- Job: in an elbow's overload clutch, pass a spring's force to the side of a worm wheel and add friction there, without turning the nut behind the spring.
- Hub: M12 thread with two flats, 10.5 mm across. The part slides along it and must not turn on it.
- Wheel: bronze, with a flat side face whose bore is 21.7 mm.
- Spring: a disc spring whose 25 mm outer edge rests on the part with 700 N.
- Friction torque on the wheel's face: about 1 N m when the clutch slips.
- Room: a turning worm passes 15 mm from the axis.
- It runs in grease.

The spring pushes at 25 mm diameter and the wheel's face starts at 21.7 mm, so the force goes almost straight through and hardly bends the part. A flat disc is enough, laser-cut from 1.5 mm stainless sheet.

I make it 26 mm across. That supports the spring's edge with 0.5 mm to spare and stays 2 mm clear of the worm.

The hole is 12.2 mm with two flats 10.7 mm apart. This leaves 0.1 mm a side on the hub, so the disc can follow the wheel as the cone wears. When the clutch slips, 1 N m lands on the ends of the two flats, about 2.9 mm from their middle: 1,000 / 5.8 = 170 N on each, which 1.5 mm of steel carries. Because the flats take the friction torque, the nut keeps its setting.

CAD program (build123d, mm):

```python
"""Clutch washer."""

from build123d import *

HUB_THREAD = (12, 0.75)
HUB_FLAT = 5.25
CLUTCH_WASHER = (26, 1.5)
UP = (Align.CENTER, Align.CENTER, Align.MIN)
d = CLUTCH_WASHER[0]
stud = HUB_THREAD[0]
flat = HUB_FLAT
thickness = CLUTCH_WASHER[1]
flats = 2

with BuildPart() as washer:
    Cylinder(d / 2, thickness, align=UP)
    with BuildSketch():
        Circle(stud / 2 + 0.1)
        with PolarLocations(flat + 0.1, flats):
            Rectangle(stud, stud, align=(Align.MIN, Align.CENTER), mode=Mode.SUBTRACT)
    extrude(amount=thickness, mode=Mode.SUBTRACT)

result = washer.part
```
